Background: a flat drone motor, 87 mm across its turning bell, needs a seat between two clamps on the arm's end. All positions are from the motor axis.

Requirements:

- Motor foot 50 mm across, held by four M4 screws from behind on a 36 mm circle, at 45 degrees to the arm.
- Clamps centred 48 mm to either side, 8 mm thick along the arm and 44 mm wide across it, with M3 screws 18.5 mm off the arm's line.
- Thrust up to 78 N, torque up to 2.5 N m.
- The windings lie in a ring 32 to 39 mm from the axis and need air from below.
- The motor's leads turn down round one end, beyond 55 mm.
- Outdoor use, dry.
- 400 a year; the same part serves upright and inverted motors.

This is a short beam, 96 mm between supports, with 78 N in the middle. In 4 mm phenolic laminate the narrowest central section, 50 mm less a 20 mm vent, sees 39 N × 48 mm / 80 mm³ = 23 MPa, even if the motor's foot gave no support. That is comfortable for the laminate, and routing suits 400 flat pieces a year.

The plate is 106 x 44 mm, so it covers both clamps and ends short of the leads' bend. In the middle it swells to a 50 mm disc that supports the whole foot, blended in with 20 mm radii so that no sharp notch sits beside the motor screws.

Two slots, 22 x 7 mm, lie 38 mm out, under the outer part of the windings and beyond the motor's foot, and let air reach the copper. The plate is symmetrical, so it can't be fitted the wrong way round.

CAD program (CadQuery, mm):

```python
"""Motor plate."""

import math
import cadquery as cq

M3_CLEAR, M4_CLEAR = 3.4, 4.5
PLATE = 4
CLAMP_W = 44
CLAMP_T = 8
CLAMP_BOLTS = 37
TIP_SPAN = 96
TIP_SLOT, TIP_SLOT_AT = (22, 7), 38  # air slots across the motor plate
MOTOR_PLATE, MOTOR_PAD_D, MOTOR_VENT_D = (TIP_SPAN + CLAMP_T + 2, CLAMP_W), 50, 20
MOTOR_PCD = 36


def polar(radius, angle, across=0):
    """The point at that radius and angle, moved sideways by across."""
    c, s = math.cos(math.radians(angle)), math.sin(math.radians(angle))
    return (radius * c - across * s, radius * s + across * c)


def four(x, y):
    return [(x, y), (-x, y), (-x, -y), (x, -y)]


MOTOR_SCREWS = [polar(MOTOR_PCD / 2, angle) for angle in (45, 135, 225, 315)]
TIP_BOLTS = four(TIP_SPAN / 2, CLAMP_BOLTS / 2)

pad = cq.Workplane("XY").circle(MOTOR_PAD_D / 2).extrude(PLATE)

plate = (
    cq.Workplane("XY")
    .rect(*MOTOR_PLATE)
    .extrude(PLATE)
    .edges("|Z")
    .fillet(3)
    .union(pad)
    .edges("|Z")
    .filter(lambda e: 1 < abs(e.Center().x) < MOTOR_PAD_D / 2 - 1)
    .fillet(20)
)

plate = (
    plate.faces(">Z")
    .workplane(origin=(0, 0, 0))
    .pushPoints([(0, 0)])
    .hole(MOTOR_VENT_D)
    .pushPoints([(-TIP_SLOT_AT, 0), (TIP_SLOT_AT, 0)])
    .slot2D(*TIP_SLOT, angle=90)
    .cutThruAll()
    .pushPoints(TIP_BOLTS)
    .hole(M3_CLEAR)
    .pushPoints(MOTOR_SCREWS)
    .hole(M4_CLEAR)
)

result = plate
```
